Wanted: the lower half of the clevis that anchors a hydraulic cylinder to a rake's hitch beam. The cylinder swings the rake from side to side.

Take the upright 16 mm bolt through the cylinder's ball as datum. The ball is 30 mm wide and must float 1 mm, so the part's upper face lies 16 mm below the ball's centre. The beam's upright side is 75 mm to the left of the bolt. The clevis's upper half has a leg that hangs down behind, its front face 40 mm behind the bolt, and it may be used for support. At 100 bar the cylinder pushes with 12.6 kN, mostly fore and aft, and the two halves share this equally. The bolt must go in from above with a nut below. 300 a year, used in dirt and rain.

Half of the cylinder's push is 6.3 kN, acting 75 mm out from the beam. I use a flat plate, laser-cut from 8 mm S235, that reaches the beam on its left edge and the hanging leg on its rear edge. Welded along both, it is held on two sides and closes the clevis into a stiff corner.

The plate is 60 mm fore and aft and 95 mm across. At the beam the rounded front corner leaves 50 mm of that length. Taken as a plain cantilever from there, without the leg's help, it sees 6.3 kN × 75 mm over 3,330 mm³, or 142 MPa. The bolt bears on it with 49 MPa.

The hole is 16.5 mm, for a 16 mm bolt that has to line up through two welded plates. It lies 20 mm from the front and right edges, which leaves almost 12 mm of steel round it. The two front corners are rounded to 10 mm.

The model, in OpenSCAD:

```openscad
// Clevis plate.

$fn = 96;

HEAVY = 8;
M16_HOLE = 16.5;
LUG_NOSE = 20;
LUG_CORNER = 10;
BEAM_W = 80;
BASE_Y = 115;
CLEVIS_BACK = 40;

// With its hole at the origin.
module lug(root, left, right) {
    linear_extrude(HEAVY)
        difference() {
            hull() {
                translate([-root, -right])
                    square([root + LUG_NOSE - LUG_CORNER, left + right]);
                for (y = [-right + LUG_CORNER, left - LUG_CORNER])
                    translate([LUG_NOSE - LUG_CORNER, y])
                        circle(r = LUG_CORNER);
            }
            circle(d = M16_HOLE);
        }
}

lug(CLEVIS_BACK, BASE_Y - BEAM_W / 2, LUG_NOSE);
```
